Background: the third wheel of a servo train carries 0.52 N m at stall into a steel pinion fixed in its middle. All heights are from the wheel's underside, in mm.

Requirements:
- Driven by a steel pinion of 12 teeth, module 0.3, 20°, shifted outward by 0.3 module, at 9.32 centres, z -0.85 to 2.25. Tooth load 69 N.
- The steel hub enters from below on a knurled spigot, 4.54 across. Its rim is then staked to 5.3 across and 0.35 thick, and must end below the wheel's top face.
- The output gear's top lies at z -0.45.
- The output bearing's housing overhangs the wheel at z 2.55. The wheel can rise 0.1.
- The output shaft, 6.5 across, stands 11.22 from the axis.
- 160 rpm, greased; 200,000 a year.

Tooth load decides the thickness, and the bearing housing limits it. At 2.2 the wheel keeps 0.25 from the housing when it has risen. The teeth, thinned at the root by their inward shift, then see 69/(2.2 x 0.3 x 0.38) = 275 MPa before the notch at their roots, and brass yields near 310. They bear an occasional stall, but repeated ones will wear them and in time crack them at the root.

There are 50 teeth, shifted inward by 0.3 module to suit the pinion. The tip circle is 15.42, which passes the output shaft with 0.26 to spare.

The top is dished 0.8 deep over 12.4. The staked rim sits on a 1.4 web and ends 0.45 below the face, while the teeth keep their full width.

The 4.5 bore presses on the knurl by 0.04, and its lower edge is broken 0.1 where the spigot enters. The blank is turned from brass bar, reamed and hobbed.

CAD program (CadQuery, mm):

```python
"""Wheel 3."""

from math import acos, cos, pi, radians, sin, tan
import cadquery as cq

WHEEL_TEETH = (0.3, 50, -0.3)  # module, count, shift
BREAK = 0.1  # chamfer on small turned edges
WHEEL_3_T, DISH_D, DISH_DEPTH = 2.2, 12.4, 0.8
WHEEL_3_BORE_D = 4.5


def polar(r, angle):
    return r * cos(angle), r * sin(angle)


def tooth_outline(module, count, shift=0, pressure_angle=20):
    """A gear's section, with one tooth on +x."""
    alpha = radians(pressure_angle)
    pitch_d = module * count
    base = pitch_d / 2 * cos(alpha)
    root = module * (count - 2.5 + 2 * shift) / 2
    tip = module * (count + 2 + 2 * shift) / 2
    thickness = module * (pi / 2 + 2 * shift * tan(alpha))

    def half_angle(r):
        roll = acos(min(base / r, 1))
        return thickness / pitch_d + tan(alpha) - alpha - tan(roll) + roll

    foot, step = max(base, root), 2 * pi / count
    middle = (foot + tip) / 2
    outline = cq.Workplane("XY").moveTo(*polar(root, -half_angle(foot)))
    for at in (k * step for k in range(count)):
        if foot > root:
            outline = outline.lineTo(*polar(foot, at - half_angle(foot)))
        outline = (
            outline
            .threePointArc(polar(middle, at - half_angle(middle)), polar(tip, at - half_angle(tip)))
            .threePointArc(polar(tip, at), polar(tip, at + half_angle(tip)))
            .threePointArc(polar(middle, at + half_angle(middle)), polar(foot, at + half_angle(foot)))
        )
        if foot > root:
            outline = outline.lineTo(*polar(root, at + half_angle(foot)))
        outline = outline.threePointArc(
            polar(root, at + step / 2), polar(root, at + step - half_angle(foot))
        )
    return outline.close()


wheel = (
    tooth_outline(*WHEEL_TEETH)
    .extrude(WHEEL_3_T)
    .faces(">Z")
    .workplane(origin=(0, 0, 0))
    .circle(DISH_D / 2)
    .cutBlind(-DISH_DEPTH)
    .faces(">Z")
    .workplane(origin=(0, 0, 0))
    .hole(WHEEL_3_BORE_D)
    .edges(cq.selectors.NearestToPointSelector((0, 0, 0)))
    .chamfer(BREAK)
)

result = wheel
```
